- A fitter must see from above and from the side which way the port of a ball valve points.
- Datum: the top end of the upright drive shaft. The shaft is 14 mm round, with two flats 10 mm apart over its top 8 mm and a shoulder below each. The ball's port runs the way the flats face.
- A screw in the shaft's end holds the part down. Its head bears at datum height on a ring 15 to 25 mm across.
- The housing's top face is 20 mm below the datum and 48 mm wide; stay within that width.
- A washer and a clip round the shaft, 28 mm across, reach up to 16.3 mm below the datum. Cover them without touching.
- The shaft makes a quarter turn and back 60 times a day. The part carries no load but fingers and the screw.
- Yearly need: 3,000.

This is a light cover with raised marks, wanted 3,000 times a year, so I mould it in ABS.

The skin is a 41 mm rim that slopes in to 25.5 mm at the top. On the slope the marks show from above and from the side. Two arrows point the way the flats face, along the ball's port, and two short ticks lie at right angles to them. The shaft fits either way round, and since the arrows are a pair, both ways read correctly.

The part is 19.5 mm high, so its rim ends 0.5 mm above the housing and hides the clip without rubbing. Inside, a hub stands on the shaft's shoulders and surrounds all 8 mm of the flats. Its socket is 10.3 mm across at the mouth and narrows by 0.6° a side, which gives draft and takes up some play.

The skin is about 2 mm thick throughout. The marks rise straight up from the slope, so the mould opens along the axis without slides.

The part in CadQuery (millimetres):

```python
"""Indicator. z = 0 is the rim's lower edge and z points up; the datum, the shaft's top end, lies at z = 19.5."""

import cadquery as cq

SHAFT_D = 14
SHAFT_FLATS = 10
FLATS_H = 8
INDICATOR_D, INDICATOR_TOP_D, INDICATOR_RIM, INDICATOR_H, INDICATOR_WALL = 41, 25.5, 7.5, 19.5, 2


def turned(*outline):
    """A solid of revolution about z, from (radius, z) corners."""
    return cq.Workplane("XZ").polyline(outline).close().revolve(360, (0, 0), (0, 1))


r, top, wall = INDICATOR_D / 2, INDICATOR_TOP_D / 2, INDICATOR_WALL
skin = [(0, 0), (r, 0), (r - 0.2, INDICATOR_RIM), (top, INDICATOR_H), (0, INDICATOR_H)]

# raised arrows that lie along the ball's bore
arrow = (
    cq.Workplane("XY")
    .polyline([(top + 1, -2.3), (top + 3, -2.3), (top + 3, -4), (top + 6.3, 0),
               (top + 3, 4), (top + 3, 2.3), (top + 1, 2.3)])
    .close()
    .extrude(INDICATOR_H)
)
# and ticks across it
ticks = cq.Workplane("XY").polarArray(top + 4, 0, 360, 2).rect(3.5, 1).extrude(INDICATOR_H)
raised = (
    ticks
    .union(arrow.rotate((0, 0, 0), (0, 0, 1), 90))
    .union(arrow.rotate((0, 0, 0), (0, 0, 1), 270))
    .intersect(turned(*skin).translate((0, 0, 1.2)))
)

hub, foot = SHAFT_D / 2 + 1.6, INDICATOR_H - FLATS_H
hollow = turned((0, 0), (r - wall, 0), (r - wall - 0.2, INDICATOR_RIM - 0.6), (top - 1, INDICATOR_H - wall),
                (hub + 0.2, INDICATOR_H - wall), (hub, foot), (0, foot))
bore = (
    cq.Workplane("XY", origin=(0, 0, foot))
    .placeSketch(cq.Sketch().circle(SHAFT_D / 2 + 0.15).rect(2 * SHAFT_D, SHAFT_FLATS + 0.3, mode="i"))
    .extrude(FLATS_H, taper=0.6)
)

result = turned(*skin).union(raised).cut(hollow).cut(bore)
```
